At every corner of a two-tier trolley's steel frame, a node joins the end of a horizontal 20 x 20 x 1.5 mm tube to an upright post of 22 mm tube with a 19 mm bore. An M8 rod on the post's axis clamps the stack with 9.4 kN; on the node's other face sits either the rod's washer or a 22 mm collar, and the buyer lowers the rod blind through the post. The horizontal tube can bring 55 N·m, the deck leaves a 37 mm square recess round the node, and 32,000 are needed a year.

I make this as a square lug with a round pin, cold headed like a square nut from C10C, which also welds well. At 32,000 a year heading saves the chips of turning it from bar.

The lug is 22 mm square, so the post's whole rim bears on it, and 26 mm high. The 20 mm tube meets it at mid height, which leaves 3 mm above and below to keep the weld off the clamped faces. The post's rim presses on it with 9,400 / 97 = 97 MPa.

The pin is 18.5 mm across and 10 mm long, with 0.5 mm of play in the raw bore and a 0.5 mm chamfer to start it. The rod's hole is 9 mm. A 90° funnel, 16.5 mm wide, opens most of the pin's end, so a rod that comes down off centre is led in.

The part in CadQuery (millimetres):

```python
"""Post foot. A square lug, welded to a side bar's end; its pin centres the post, and the funnel in the pin leads the tie rod into the hole."""

import cadquery as cq

TUBE = 22
FOOT_H, FOOT_R, PIN_D, PIN_L, ROD_HOLE = 26, 1, 18.5, 10, 9
PIN_LEAD, FUNNEL_D = 0.5, 16.5

foot = (
    cq.Workplane("XY")
    .box(TUBE, TUBE, FOOT_H)
    .edges("|Z")
    .fillet(FOOT_R)
    .faces(">Z")
    .workplane()
    .circle(PIN_D / 2)
    .extrude(PIN_L)
    .faces(">Z")
    .edges()
    .chamfer(PIN_LEAD)
    .faces(">Z")
    .workplane()
    .cskHole(ROD_HOLE, FUNNEL_D, 90)
)

result = foot
```
